A welded steel pedestal carries a fast industrial robot. It stands on four feet, and each foot joins one corner post to the concrete floor.

From the post's axis, with x and y pointing outward from the pedestal:
- The post is an 80 square steel tube with a 4 mm wall and outer corners of R 6, welded on all round and closed at its top. Air must be able to leave it during welding and stoving.
- Two upright gussets, 20 thick, run out from the post along x and y, from 40 to 150. They are welded to the foot.
- M16 anchors are set through the foot into the floor and tightened from above.
- When the robot brakes hard, one foot is pulled up with as much as 6 kN, in quick changes.
- The foot may reach 220 outward along x and y.
- Eight feet a cell, 240 a year; painted with the frame.

The foot must be weldable and stiff, so I cut it by laser from 20 mm S235 plate. It is 243 square with 12 mm chamfers at its corners. To weld the post on all round, a fillet on its 4 mm wall needs a ledge of at least 4. The plate leaves 9 along the two inner edges and over 6 at the chamfer between them. A plate of 235 with the same outer edges would leave a ledge of only 1 mm, and the post would overhang the chamfer by about 5. The plate reaches 194 outward, where a wider base steadies the robot most.

Three 18 mm holes for M16 anchors lie near the free corners, 25.5 from the outer edges and, for two of them, 33.5 from an inner edge. The fourth corner is under the post, so the fourth anchor sits between the gussets, close to the load. All four stay clear of the gussets.

If that nearest anchor held the 6 kN alone and the gussets did nothing, the plate would bend over 97 mm from the post's corner: 6,000 × 97 / (247 × 20² / 6) = 35 MPa. That is low enough for a load that keeps changing.

An 18 mm hole under the middle of the post lets the air out.

The model, in CadQuery:

```python
"""Sole plate. The origin is the middle of its underside, and the post's axis stands at x = y = -72.5. POST_AT and SOLE_OUT are measured from the pedestal's axis."""

import cadquery as cq

PEDESTAL_TOP = 540
POST = 80
POST_AT = (PEDESTAL_TOP - POST) / 2 - 4
SOLE, SOLE_THICK, SOLE_OUT = 243, 20, 420  # the inner edges lie 9 outside the post, for its weld
SOLE_HOLES = [(96, 96), (-88, 96), (96, -88), (34, 34)]  # M16 anchors
VENT_AT = POST_AT - SOLE_OUT + SOLE / 2

result = (
    cq.Workplane("XY")
    .box(SOLE, SOLE, SOLE_THICK, centered=(True, True, False))
    .edges("|Z")
    .chamfer(12)
    .faces(">Z")
    .workplane(origin=(0, 0, SOLE_THICK))
    .pushPoints(SOLE_HOLES)
    .hole(18)
    .pushPoints([(VENT_AT, VENT_AT)])
    .hole(18)  # vents the post
)
```
